On a hinged elbow brace, a sensor must read the angle between the two bars, and this part holds its magnet on the hinge's axis. Heights count from the outer face of the upper-arm bar, and x runs along that bar from the axis. The bar has M3 threads at x = 42, y = ±8 and at x = 52, y = 0, and is 3 mm thick. Round the axis lies a dial, 70 mm in diameter and 6 mm high, with buttons up to 6.5 mm, which turns against the bar. The sensor's board has its face at 14 mm and wants 3 mm to the magnet, which is 6 mm across and 2.5 mm thick. Only light knocks load it. Five a year.

The magnet's face must be at 11 mm, and the dial lies between it and the only threads. So the part is a foot with a roof: 11 mm thick on the bar, and 4 mm thick over the dial from 7 mm up. That leaves 0.5 mm to the buttons and 1 mm to the dial. The step stands at 36.5 mm radius, 1.5 mm outside the dial's edge.

Seen from above it tapers from 40 mm round the axis to 30 mm round the screws. Three M3 screws pass through the full 11 mm, so 14 mm long ones fill the bar's threads.

The magnet is glued into a 6.3 mm pocket, 2.5 mm deep, and ends flush; 1.5 mm of roof remains under it. ABS leaves its field alone. The plate is printed on its outer face, which makes the face toward the sensor flat. A shallow ring, 0.6 mm deep, runs round the pocket.

CAD program (CadQuery, mm):

```python
"""Magnet plate. The outer face of the upper-arm bar, from which heights count, lies at z = 55 here."""

import math
import cadquery as cq

PRINT_GAP = 0.15  # a side
CLEAR = {2: 2.2, 2.2: 2.4, 2.5: 2.6, 2.9: 3.2, 3: 3.4, 4: 4.5, 5: 5.2}
MAGNET_D, MAGNET_H = 6, 2.5  # plastic-bonded, 0.55 T across its diameter
BRACE_BAR_T = 3
UPPER_X = 52
PLATE_X, PLATE_HUB_D, PLATE_PAD_FROM, PLATE_STEP = (62, 66), 40, 36.5, (11, 17, 0.6)
PLATE_SCREWS, PLATE_NOSE_X, PLATE_NOSE_D = ((42, -8), (42, 8), (52, 0)), 43, 30


def polar(r, angle):
    return r * math.cos(math.radians(angle)), r * math.sin(math.radians(angle))


def drop(workplane, big, small, length):
    """Two circles along x and the tangents between them."""
    slope = math.degrees(math.acos((big - small) / 2 / length))
    (ax, ay), (bx, by) = polar(big / 2, slope), polar(small / 2, slope)
    return (
        workplane.moveTo(ax, -ay)
        .lineTo(length + bx, -by)
        .threePointArc((length + small / 2, 0), (length + bx, by))
        .lineTo(ax, ay)
        .threePointArc((-big / 2, 0), (ax, -ay))
        .close()
    )


def make_magnet_plate():
    foot = UPPER_X + BRACE_BAR_T
    bottom = cq.Workplane("XY", origin=(0, 0, foot))
    top = cq.Workplane("XY", origin=(0, 0, PLATE_X[1]))
    plate = (
        drop(bottom, PLATE_HUB_D, PLATE_NOSE_D, PLATE_NOSE_X)
        .extrude(PLATE_X[1] - foot)
        .faces(">Z")
        .edges()
        .chamfer(1)
    )
    recess = (
        cq.Workplane("XY", origin=(0, 0, foot))
        .circle(PLATE_PAD_FROM)
        .extrude(PLATE_X[0] - foot)
    )
    return (
        plate.cut(recess)
        .copyWorkplane(top)
        .circle(PLATE_STEP[1])
        .circle(PLATE_STEP[0])
        .cutBlind(-PLATE_STEP[2])
        .copyWorkplane(top)
        .circle(MAGNET_D / 2 + PRINT_GAP)
        .cutBlind(-MAGNET_H)
        .copyWorkplane(top)
        .pushPoints(PLATE_SCREWS)
        .hole(CLEAR[3])
    )


result = make_magnet_plate()
```
